In a camera head, a small stepper motor turns a worm against a worm wheel. This part holds motor and worm on a flat aluminium plate.

- Datum: the wheel's axis at the plate's face. The worm's axis runs parallel to the plate, 26 mm to the side and 20 mm up.
- Motor: 35 mm square, its face 28 mm along the worm from the datum. Pilot 22 × 2 mm; four M3 threads on a 26 mm square.
- A 10 × 19 × 5 mm bearing takes the worm's thrust, from 20.8 mm along. The worm is 13.6 mm across and goes in from the wheel's side.
- The wheel is 41.6 mm across, 16 to 24 mm up. Below it turns a collar 26 mm across.
- The plate has M3 threads 38 mm to the side, at 14 mm and -8 mm along.
- Thrust: 175 N, either way.
- The tooth play must be adjustable.
- 300 a year.

Motor face and plate stand at right angles, so I start from extruded 6063-T6 angle, sawn to 35 mm, the motor's width. Milling then thins the foot and sets the bores.

All three are cut from the motor's side on one axis: 22.1 mm for the pilot, 19.02 mm for the bearing, and 16.5 mm for the worm to pass. The 0.8 mm lip left by the last one backs the bearing, which is bonded in, so thrust doesn't reach the motor. The 8 mm upright has room for this stack and for countersunk motor screws on the wheel's side.

The foot is 3 mm thick. A thrust of 175 N, 18.5 mm above its middle, bends it with 3.2 N·m. Across a screw hole that is about 68 MPa. A 28 mm round cut-out clears the collar.

The foot's holes are 3.4 mm, so the mount shifts by 0.2 mm each way to set the tooth play.

CAD program (build123d, mm):

```python
"""Motor mount."""

from build123d import *

def grid_of(dx, dy, x=0, y=0):
    return [(x + i * dx / 2, y + j * dy / 2) for i, j in ((-1, -1), (1, -1), (1, 1), (-1, 1))]


MODULE, WHEEL_TEETH, WORM_D, WHEEL_Z = 0.8, 50, 12, (16, 24)
WORM_OFFSET = (WORM_D + MODULE * WHEEL_TEETH) / 2
WORM_Z = sum(WHEEL_Z) / 2
WORM_BEARING, WORM_BEARING_Z = (10, 12.9, 19, 5), 20.8  # 6800, which takes the thrust off the motor
HOME_R = 13
STEPPER_X = 28
STEPPER_SCREWS = grid_of(26, 26)
MOUNT = (40, 40, 3, 35)
MOUNT_T = 8
MOUNT_FEET = ((14, -38), (-8, -38))
MOUNT_BORES = ((16.5, STEPPER_X - MOUNT_T), (WORM_BEARING[2] + 0.02, WORM_BEARING_Z), (22.1, STEPPER_X - 2))
CLEAR = {3: 3.4, 4: 4.5, 5: 5.5, 6: 6.6, 8: 9}
LEAD_IN = 0.5


def outline(points):
    """A flat face through (x, y) or (x, y, corner radius) points."""
    with BuildSketch(mode=Mode.PRIVATE) as sketch:
        with BuildLine():
            Polyline(*[p[:2] for p in points], close=True)
        make_face()
        for p in points:
            if len(p) > 2 and p[2]:
                fillet(sketch.vertices().sort_by_distance((p[0], p[1], 0))[0], p[2])
    face = sketch.sketch.face()
    return face if face.normal_at().Z > 0 else -face


def holes(points, d, z0, z1, plane=Plane.XY):
    """Plain holes along the plane's z."""
    add([Solid.make_cylinder(d / 2, abs(z1 - z0), Plane((x, y, min(z0, z1)))).moved(plane.location) for x, y in points], mode=Mode.SUBTRACT)


def countersunk(points, d, z0, z1, plane=Plane.XY):
    """Holes for ISO 10642 screws, with their heads at z0."""
    holes(points, CLEAR[d], z0, z1, plane)
    add([Solid.make_cone(1.12 * d, d / 2, 0.62 * d, Plane((x, y, z0), z_dir=(0, 0, z1 - z0))).moved(plane.location) for x, y in points],
        mode=Mode.SUBTRACT)


def lead_in(points, d, z0, z1, plane=Plane.XY, size=LEAD_IN):
    """Chamfers the mouths, at z0, of holes that run toward z1."""
    add([Solid.make_cone(d / 2 + size, d / 2, size, Plane((x, y, z0), z_dir=(0, 0, z1 - z0))).moved(plane.location) for x, y in points],
        mode=Mode.SUBTRACT)


def layer(face, z0, z1, plane=Plane.XY, mode=Mode.ADD):
    """A flat face, extruded from z0 to z1 of the plane."""
    return extrude(plane.offset(z0) * face, amount=z1 - z0, dir=plane.z_dir, mode=mode)


WORM_AXIS = Plane((0, -WORM_OFFSET, WORM_Z), x_dir=(0, 1, 0), z_dir=(1, 0, 0))

foot, upright, wall, length = MOUNT
with BuildPart() as mount:
    layer(outline([(STEPPER_X, 0), (STEPPER_X, upright), (STEPPER_X - MOUNT_T, upright), (STEPPER_X - MOUNT_T, wall),
                   (STEPPER_X - foot, wall), (STEPPER_X - foot, 0)]), WORM_OFFSET - length / 2, WORM_OFFSET + length / 2, Plane.XZ)
    for d, floor in MOUNT_BORES:
        holes([(0, 0)], d, floor, STEPPER_X, WORM_AXIS)
    lead_in([(0, 0)], MOUNT_BORES[1][0], MOUNT_BORES[2][1], 0, WORM_AXIS)
    lead_in([(0, 0)], MOUNT_BORES[2][0], STEPPER_X, 0, WORM_AXIS)
    countersunk(STEPPER_SCREWS, 3, STEPPER_X - MOUNT_T, STEPPER_X, WORM_AXIS)
    holes([(0, 0)], 2 * HOME_R + 2, 0, wall)
    holes(MOUNT_FEET, CLEAR[3], 0, wall)  # their play sets the worm's backlash

result = mount.part
```
